- The part joins a ring magnet to the shaft of a small stepper and closes the magnet's flux on the inside.
- Magnet: 10 mm outside, 8 mm bore, 7 mm long, ten poles, 1.2 T; brittle, and grows less with heat than steel does. It must sit from 1.1 to 8.1 mm, measured forward from the rear face of the motor's can, as are all places below; the rear cap stands behind it.
- Shaft: 2 mm, with a knurl 2.1 mm across from 3.6 to 6.7 mm.
- Front thrust washer: its rear face is at 6.9 mm, and the rotor runs against it.
- Rear: a coil spring, 3.2 mm across, starts at 0.6 mm and must be 2.8 mm long when fitted. It rests on a 4 mm washer that the rotor may overlap when it is pushed back.
- Torque 6.6 mN m; coils near 105 °C.
- 200,000 a year.

Flux has to pass from pole to pole behind the magnet, so the sleeve is steel. Free-cutting bar is turned, and phosphated to give glue a key.

A press fit could crack the magnet as the steel warms. The seat is therefore 7.8 mm across, which leaves 0.1 mm a side for an elastic bond. A dry land of 7.96 mm, only 0.6 mm long, centres the magnet, and a rim 8.8 mm across stops it at 1.1 mm.

The sleeve runs from 0.8 to 6.9 mm, where its front face meets the thrust washer. From the rear, a pocket 4.5 mm across goes in to 3.4 mm, which gives the spring its 2.8 mm and also clears the 4 mm washer.

The wall round the pocket is 1.65 mm. Half a pole at the bore is 1.26 mm wide, so even at the full 1.2 T the steel there carries about 0.9 T. The 2 mm bore beyond the pocket takes the whole knurl.

CAD program (build123d, mm):

```python
"""Rotor sleeve."""

from build123d import *

SHEET = 0.5
YOKE_T = 0.7
BOBBIN_WALL = 0.6
COIL_WIDTH = 1.5
PHASE_LENGTH = COIL_WIDTH + 2 * (BOBBIN_WALL + YOKE_T)
STATOR_START = SHEET
STATOR_MIDDLE = STATOR_START + PHASE_LENGTH
MAGNET_BORE = 8
MAGNET_LENGTH = 7
SHAFT_D = 2
GLUE_GAP = 0.2  # comes off the magnet's seat; the elastic bond takes up what the steel grows more than the magnet
MAGNET_LAND, MAGNET_PLAY = 0.6, 0.04  # a short dry land centres the magnet
SLEEVE_START, SLEEVE_END, SLEEVE_RIM_D = 0.8, 6.9, 8.8
SPRING_POCKET_D, SPRING_POCKET_END = 4.5, 3.4
LEAD_IN = 0.2


def turned(*corners):
    """A half section, as (radius, z)."""
    with BuildSketch(Plane.XZ) as section:
        with BuildLine():
            Polyline(*corners, close=True)
        make_face()
    return section.sketch


def sleeve_section():
    """Z = 0 is the sleeve's own rear face, 0.8 mm forward of the can's. The rim stops the magnet, and the pocket takes the spring. The steel closes the magnet's flux."""
    length, pocket = SLEEVE_END - SLEEVE_START, SPRING_POCKET_END - SLEEVE_START
    rim, seat, land = STATOR_MIDDLE - MAGNET_LENGTH / 2 - SLEEVE_START, (MAGNET_BORE - GLUE_GAP) / 2, (MAGNET_BORE - MAGNET_PLAY) / 2
    return [(SPRING_POCKET_D / 2, 0), (SLEEVE_RIM_D / 2, 0), (SLEEVE_RIM_D / 2, rim), (land, rim), (land, rim + MAGNET_LAND),
            (seat, rim + MAGNET_LAND + 0.3), (seat, length - 0.3), (seat - 0.3, length), (SHAFT_D / 2 + LEAD_IN, length),
            (SHAFT_D / 2, length - LEAD_IN), (SHAFT_D / 2, pocket), (SPRING_POCKET_D / 2, pocket)]


section = turned(*sleeve_section())
with BuildPart() as sleeve:
    revolve(section, Axis.Z)

result = sleeve.part
```
